- Datum: front face, z = 0, z toward the motor; angles from horizontal.
- This body closes a gearhead's greased space, holds its input bearing and carries the motor.
- Ahead: main body Ø73 with six M3 threads on a 65 circle from 0°, and a 2 mm dowel at 11°, 3.5 out. A tooth ring Ø55.98 stands 2 mm out and is the centring reference; its screw heads reach z = 5 within Ø55.5. Round it, in a corner groove of the main body, Ø58.4 and 0.8 deep, lies an O-ring that seals on this body's front face.
- Input bearing: 12 x 24 x 6, from z = 10.5, loaded both ways endwise. Allow 50 N. It must run true to the tooth ring.
- Behind: motor adapter from z = 20.5, seated at z = 22.5 in its Ø58 socket, 2 deep, four M3 screws on a 50 circle at 45° and a dowel hole at 59°.
- A clamp sweeps Ø25 from z = 25.5.
- The motor weighs 1.2 kg. Keep this body light.
- 500 a year; stay inside an 85 mm square.

What matters most is that the bearing runs true to the tooth ring. So the bearing's bore opens forward, and I cut it in the same chucking as the 56 mm pilot bore. The part is turned from 6061-T6 bar at both ends, then pocketed and drilled.

- The bore is 24.01, with a shoulder behind the bearing and a circlip groove in front; they take the thrust both ways. An O-ring groove, 2 wide and 1.2 deep, lies at the middle of the outer ring. It keeps grease in and stops the ring creeping.
- The front chamber is 7.5 deep and clears the ring's screw heads by 2.5 mm.
- A neck of 57.98 stands 2 mm into the adapter's socket and centres it.
- The six screws enter from behind through deep counterbores and clamp 4 mm of metal, so short M3 x 10 screws do.
- Slots in the band and pockets round the hub save mass.

CAD program (build123d, mm):

```python
"""Rear housing."""

from collections import namedtuple
from math import cos, radians, sin, tan
from build123d import *

Holes = namedtuple("Holes", "circle count first_angle")
Pockets = namedtuple("Pockets", "radius width depth spans")  # a span is a first angle and a sweep
Bearing = namedtuple("Bearing", "bore outside width inner_land outer_land edge")
Circlip = namedtuple("Circlip", "groove_d thickness width lug")
EDGE, FINE_EDGE = 0.3, 0.15  # broken edges; the finer one at seams and on thin rims
LEAD_IN = 0.5  # chamfer on what is pushed together
ROOT_R = 0.5  # turned inside corners
SEAT_R = 0.25  # the same, behind a small bearing or a pilot, or in an O-ring's corner
SLIP = 0.02  # clearance of an H7/g6 pilot, off the inner piece
PRESS = 0.01  # interference of a k5 bearing seat, and of a dowel
SEAT_PLAY = 0.01  # clearance of the input bearing's H7 seat
END_PLAY = 0.1  # of the input bearing between shoulder and circlip
DRILL_POINT = 140
THREADS = {3: (0.5, 2.5), 4: (0.7, 3.3), 5: (0.8, 4.2), 8: (1.25, 6.8)}  # size: pitch, tap drill
CLEARANCE = {3: 3.4, 4: 4.5, 5: 5.5}
COUNTERBORE = {3: 6, 5: 9}
DOWEL_D = 2
DOWEL_SEAT = 4.5
DOWEL_SLIP_D = 2.2
PIN_D = 3
REAMED = {DOWEL_D: DOWEL_D, PIN_D: PIN_D - PRESS}  # size: seat; the small dowel is m6 in H7, and the stouter one's seat is reamed under size
REAMING = 0.2  # a dowel's hole is drilled so much smaller and runs on under the reamed seat; the step stops the dowel
FLANGE_T = 8.5
BARREL_L = 38
BAND_D, FRONT_BAND_L, REAR_BAND_L = 73, 15, 16
HOUSING_L = BARREL_L + FRONT_BAND_L
NECK_D, NECK_L, NECK_SPIGOT = 58, 4.5, 2
CHAMBER_DEPTH, CLIP_LAND, HUB_BORE = 7.5, 1.8, 21.5
HUB_END, NECK_BORE = 18, 41
HOUSING_SCREW = 3
HOUSING_SCREW_GRIP = 4
HOUSING_TAP_DEPTH = 7
HOUSING_SCREWS = Holes(65, 6, 0)
HOUSING_DOWEL = Holes(HOUSING_SCREWS.circle, 1, 11)  # 1.5 d clear of counterbore and pocket
ADAPTER_SCREWS = Holes(50, 4, 45)
ADAPTER_DOWEL = Holes(ADAPTER_SCREWS.circle, 1, 59)
BAND_SPANS = [(21, 28)] + [(60 * k + 11, 38) for k in range(1, 6)]  # the short one leaves room for a dowel
FRONT_BAND_POCKETS = Pockets(HOUSING_SCREWS.circle / 2, 5, 13.5, BAND_SPANS)
REAR_BAND_POCKETS = FRONT_BAND_POCKETS._replace(depth=14.5)
NECK_SPANS = [(90 * k - 22, 44) for k in range(2, 5)]
NECK_POCKETS = Pockets(21.5, 12, 13.5, [(84, 28)] + NECK_SPANS)
INPUT_BEARING = Bearing(12, 24, 6, 15.8, 20.5, 0.3)  # 6901-2RS; it takes the input shaft's thrust and shuts the grease in
INPUT_GLAND_W = 2
INPUT_GLAND_DEPTH = 1.2
BORE_CLIP = Circlip(25.2, 1.2, 2.6, 4.4)  # DIN 472 24 x 1.2
CLIP_PLAY = 0.1
RING_D = 56
AT_SEAM = FLANGE_T + HOUSING_L
AT_INPUT_BEARING = AT_SEAM + CHAMBER_DEPTH + CLIP_LAND + BORE_CLIP.thickness
REAR_L = REAR_BAND_L + NECK_L + NECK_SPIGOT
BORE_GROOVE = CHAMBER_DEPTH + CLIP_LAND  # from the rear housing's front
INPUT_GLAND = AT_INPUT_BEARING - AT_SEAM + (INPUT_BEARING.width - INPUT_GLAND_W) / 2


def polar(radius, angle):
    return radius * cos(radians(angle)), radius * sin(radians(angle))


def circle_of(pattern):
    """The centres of a pattern of holes."""
    circle, count, first = pattern
    return [polar(circle / 2, first + 360 * k / count) for k in range(count)]


def on_front(pattern, z=0):
    return Locations(*[Location((x, y, z), (180, 0, 0)) for x, y in circle_of(pattern)])


def on_back(pattern, z):
    return Locations(*[(x, y, z) for x, y in circle_of(pattern)])


def half_section(*corners):
    """Half of a turned section. A corner is (diameter, z), or (diameter, z, chamfer or fillet, size)."""
    with BuildSketch(Plane.XZ) as section:
        with BuildLine():
            Polyline([(d / 2, z) for d, z, *_ in corners], close=True)
        make_face()
        for d, z, finish, size in sorted((corner for corner in corners if len(corner) == 4), key=lambda corner: corner[3]):
            finish(section.vertices().sort_by_distance((d / 2, z))[0], size)
    return section.sketch


def point_length(d):
    return d / 2 / tan(radians(DRILL_POINT / 2))


def drilled(d, depth):
    """A blind hole down from z = 0, with its lead-in and the drill's point."""
    with BuildPart() as hole:
        revolve(half_section((0, 0), (d + 2 * EDGE, 0), (d, -EDGE), (d, -depth), (0, -depth - point_length(d))), Axis.Z)
    return hole.part


def dowel_seat(d, drill_depth=DOWEL_SEAT + LEAD_IN):
    seat = REAMED[d]
    with BuildPart() as hole:
        revolve(half_section((0, 0), (d + 2 * EDGE, 0), (seat, -EDGE), (seat, -DOWEL_SEAT), (0, -DOWEL_SEAT)), Axis.Z)
        add(drilled(d - REAMING, drill_depth))
    return hole.part


def tap_drill_depth(size, depth):
    return depth + 2 * THREADS[size][0]


def tapped(size, depth):
    """A blind thread down from z = 0, and the tap drill's hole beyond it."""
    core, floor = THREADS[size][1], tap_drill_depth(size, depth)
    with BuildPart() as hole:
        revolve(half_section((0, 0), (size, 0), (size, -depth), (core, -depth), (core, -floor), (0, -floor - point_length(core))), Axis.Z)
    return hole.part


def pockets(pattern, z, way):
    """Curved lightening pockets, from the face at z up (1) or down (-1)."""
    radius, width, depth, spans = pattern
    with BuildPart() as room:
        with BuildSketch(Plane.XY.offset(z)):
            for first, sweep in spans:
                SlotArc(Edge.make_circle(radius, start_angle=first, end_angle=first + sweep), width)
        extrude(amount=way * depth)
    return room.part


def rear_housing_section():
    """The bearing's bore opens toward the gear, so that it is cut with the tooth ring's pilot bore. Shoulder and circlip hold the ring endwise."""
    bearing_d, shoulder = INPUT_BEARING.outside + SEAT_PLAY, AT_INPUT_BEARING + INPUT_BEARING.width + END_PLAY - AT_SEAM
    return half_section(
        (RING_D, 0, chamfer, EDGE), (BAND_D, 0, chamfer, FINE_EDGE), (BAND_D, REAR_BAND_L, chamfer, EDGE),
        (NECK_D - SLIP, REAR_BAND_L, fillet, ROOT_R), (NECK_D - SLIP, REAR_L, chamfer, EDGE),
        (NECK_BORE, REAR_L, chamfer, EDGE), (NECK_BORE, HUB_END, fillet, ROOT_R),
        (HUB_BORE, HUB_END), (HUB_BORE, shoulder), (bearing_d, shoulder, fillet, SEAT_R),
        (bearing_d, CHAMBER_DEPTH, chamfer, LEAD_IN), (RING_D, CHAMBER_DEPTH, fillet, ROOT_R))


with BuildPart() as rear:
    revolve(rear_housing_section(), Axis.Z)
    with BuildSketch(Plane.XY.offset(BORE_GROOVE)):
        Circle(BORE_CLIP.groove_d / 2)
    extrude(amount=BORE_CLIP.thickness + CLIP_PLAY, mode=Mode.SUBTRACT)
    with BuildSketch(Plane.XY.offset(INPUT_GLAND)):
        Circle(INPUT_BEARING.outside / 2 + INPUT_GLAND_DEPTH)
    extrude(amount=INPUT_GLAND_W, mode=Mode.SUBTRACT)
    add(pockets(REAR_BAND_POCKETS, 0, 1), mode=Mode.SUBTRACT)
    add(pockets(NECK_POCKETS, REAR_L, -1), mode=Mode.SUBTRACT)
    with on_back(HOUSING_SCREWS, REAR_BAND_L):
        CounterBoreHole(CLEARANCE[HOUSING_SCREW] / 2, COUNTERBORE[HOUSING_SCREW] / 2, REAR_BAND_L - HOUSING_SCREW_GRIP)
    with on_back(ADAPTER_SCREWS, REAR_L):
        add(tapped(HOUSING_SCREW, HOUSING_TAP_DEPTH), mode=Mode.SUBTRACT)
    with on_front(HOUSING_DOWEL):
        add(drilled(DOWEL_SLIP_D, DOWEL_SEAT), mode=Mode.SUBTRACT)
    with on_back(ADAPTER_DOWEL, REAR_L):
        add(dowel_seat(DOWEL_D), mode=Mode.SUBTRACT)

result = rear.part
```
